On a tracked robot, the outer end of the idler's fixed axle must move to tension the track, then stay put. Design the block that holds it; 400 a year.

It runs in a pocket 49.3 mm long, 32.3 high and 8 deep with 4 mm corner radii, milled in a plate, and needs 19 mm of travel. At the normal setting the axle is 14.15 mm from the pocket's outer end, at mid-height, with 4 mm of travel left outwards and 15 inwards. The axle is 15 mm in diameter, enters from the open side by 5 mm, and has an M8 thread in its end for a clamp screw that comes through a slot in the pocket's floor. An M4 × 25 screw, 11.5 mm below the axle and at mid-depth, pulls the block outwards against about 190 N. Its tip is then 17 mm inside the block. Expect water and grit.

Travel comes first: a 49.3 mm pocket less 19 mm leaves a block 30 mm long with 0.15 mm of play at each end. It is 32 mm high and 8 thick, so it can't twist in the pocket, and its corners match the 4 mm radii. The axle's seat is 10 mm from the outer end and 20 from the inner, which gives the 4 and 15 mm of travel asked for.

The blank is laser-cut from 6061 plate. A 15 mm seat is milled 5 mm deep, and the remaining 3 mm has an 8.5 mm hole, so the M8 screw clamps axle, block and plate together.

The pulling screw has about 12 mm of M4 thread at the outer end. Beyond that the hole opens to 4.5 mm, because the screw's tip runs past the thread as the block is drawn out. 190 N is only 22 MPa in an M4 screw.

The part in OpenSCAD (millimetres):

```openscad
// Idler slide.

$fn = 96;

CLEAR_4 = 4.5;
CLEAR_8 = 8.5;
EDGE = 0.5;  // lead-in chamfer
OUTER_POCKET = 8;
SLIDE_ENDS = [-10, 20];
SLIDE_H = 32;
SLIDE_R = 4;
SLIDE_SEAT = 5;
SLIDE_JACK_DROP = 11.5;
SLIDE_TAP = 12;
SLIDE_L = SLIDE_ENDS[1] - SLIDE_ENDS[0];
eps = 0.01;

module sunk(d, depth) {
    translate([0, 0, -depth])
        cylinder(h = depth + eps, d = d);
}

// A blind hole with the drill's point.
module drilled(d, depth) {
    rotate_extrude()
        polygon([
            [0, -depth - d / 2 / tan(59)],
            [d / 2, -depth],
            [d / 2, eps],
            [0, eps]
        ]);
}

module lead_in(d) {
    translate([0, 0, -2 * EDGE])
        cylinder(h = 2 * EDGE + eps, r1 = d / 2 - EDGE, r2 = d / 2 + EDGE + eps);
}

module slide() {
    difference() {
        linear_extrude(OUTER_POCKET)
            difference() {
                translate([(SLIDE_ENDS[0] + SLIDE_ENDS[1]) / 2, 0])
                    offset(r = SLIDE_R)
                        square([SLIDE_L - 2 * SLIDE_R, SLIDE_H - 2 * SLIDE_R], center = true);
                circle(d = CLEAR_8);
            }
        translate([0, 0, OUTER_POCKET]) {
            sunk(15, SLIDE_SEAT);
            lead_in(15);
        }
        translate([SLIDE_ENDS[0], -SLIDE_JACK_DROP, OUTER_POCKET / 2])
            rotate([0, -90, 0])
                sunk(4, SLIDE_L);
        translate([SLIDE_ENDS[1], -SLIDE_JACK_DROP, OUTER_POCKET / 2])
            rotate([0, 90, 0])
                drilled(CLEAR_4, SLIDE_L - SLIDE_TAP);
    }
}

slide();
```
